The folding mast of a wall printer stands on an 8 mm aluminium deck as two 40 mm square columns, each held down by one M8 screw up its centre, and this part steadies one column's foot against tipping along the track. From the column's rear face and the deck's top, M6 threads in the deck lie 30 and 55 mm behind the face on the column's centreline, M6 nuts can sit at any height in a slot up the middle of that face, a cross tie starts 100 mm up, another foot starts 75 mm back, and nothing may stand out past the column's sides. Lowering the mast's upper half puts 21 N m on each foot, tipping it toward this part; 600 are needed a year.

Alone, the column would rock on its rear edge, only 20 mm from its screw, and 21 N m would pull that screw with 1,050 N. A foot that reaches 70 mm back makes the lever 90 mm and the pull about 233 N.

The part is 3 mm S235, laser cut, bent and blackened. A web joins two flanges 36 mm wide, which stay within the column's width. The web runs along one side, so all four M6 screws, in 6.6 mm holes, can be reached with a straight key. It slopes from the toe up to 85 mm, below the tie.

Column screws sit 35 and 68 mm up. Both flanges stop 9 mm short of the corner, and the web is notched there, so the two bends do not run into each other.

CAD program (build123d, mm):

```python
"""Gusset. A web with one flange on the column (x = 0) and one on the deck (z = 0)."""

import math
from collections import defaultdict, namedtuple
from build123d import *

X, Y, Z = Vector(1, 0, 0), Vector(0, 1, 0), Vector(0, 0, 1)
LOW = (Align.CENTER, Align.CENTER, Align.MIN)
CLEAR = {3: 3.4, 4: 4.5, 5: 5.5, 6: 6.6, 8: 9}
DRILL_POINT = 118
GUSSET_L, GUSSET_H, GUSSET_W, GUSSET_T, GUSSET_UP, GUSSET_OUT = 70, 85, 36, 3, (35, 68), (30, 55)
Hole = namedtuple("Hole", "at along d depth blind tap tap_depth ream sink", defaults=(False, 0, 0, 0, 0))


def bore(holes):
    """Cuts holes, threads and countersinks in the open part, those of one kind as a pattern."""
    kinds = defaultdict(list)
    for h in holes:
        kinds[h._replace(at=None, along=None)].append(Plane(h.at, z_dir=h.along))
    for h, planes in kinds.items():
        with Locations(*planes):
            if h.tap_depth < h.depth:
                Cylinder((h.ream or h.d) / 2, h.depth, align=LOW, mode=Mode.SUBTRACT)
            if h.tap:
                Cylinder(h.tap / 2, h.tap_depth, align=LOW, mode=Mode.SUBTRACT)
            if h.sink:
                Cone(h.sink / 2, 0, h.sink / 2, align=LOW, mode=Mode.SUBTRACT)
            if h.blind:
                with Locations((0, 0, h.depth)):
                    Cone(h.d / 2, 0, h.d / 2 / math.tan(math.radians(DRILL_POINT / 2)), align=LOW, mode=Mode.SUBTRACT)


def outline(points, radii=None):
    """A polygon, with a radius at the corners that radii lists by their number."""
    with BuildSketch() as sketch:
        Polygon(*points, align=None)
        for k, r in (radii or {}).items():
            fillet(sketch.vertices().sort_by_distance((*points[k], 0))[0], r)
    return sketch.sketch


def bent(path, t):
    """The section of a sheet whose outside follows path, turning left, with an inner radius of t."""
    corners = [Vector(*p) for p in path]
    lefts = [Z.cross((b - a).normalized()) for a, b in zip(corners, corners[1:])]
    inner = [p + (a + b) * t / (1 + a.dot(b)) for p, a, b in zip(corners, lefts[:1] + lefts, lefts + lefts[-1:])]
    points = [(p.X, p.Y) for p in corners + inner[::-1]]
    bends = range(1, len(path) - 1)
    return outline(points, {**{k: 2 * t for k in bends}, **{len(points) - 1 - k: t for k in bends}})


def prism(section, axis, start, end, mode=Mode.ADD):
    """Extrudes a section in the open part: along X it is drawn in (y, z), along Y in (x, z), along Z in (x, y)."""
    plane = Plane.YZ.offset(start) if axis is X else Plane.XZ.offset(-start) if axis is Y else Plane.XY.offset(start)
    extrude(plane * section, end - start, dir=axis, mode=mode)


t, side, bend = GUSSET_T, -GUSSET_W / 2, 2 * GUSSET_T
with BuildPart() as part:
    prism(outline([(bend + t, bend + t), (bend + t, bend), (GUSSET_L, bend), (GUSSET_L, 4 * bend), (4 * bend, GUSSET_H), (bend, GUSSET_H), (bend, bend + t)]), Y, side, side + t)
    prism(bent([(0, -side), (0, side), (bend + t, side)], t), Z, bend + t, GUSSET_H)
    prism(bent([(side, bend + t), (side, 0), (-side, 0)], t), X, bend + t, GUSSET_L)
    bore([*(Hole((0, 0, z), X, CLEAR[6], t) for z in GUSSET_UP), *(Hole((x, 0, 0), Z, CLEAR[6], t) for x in GUSSET_OUT)])

result = part.part
```
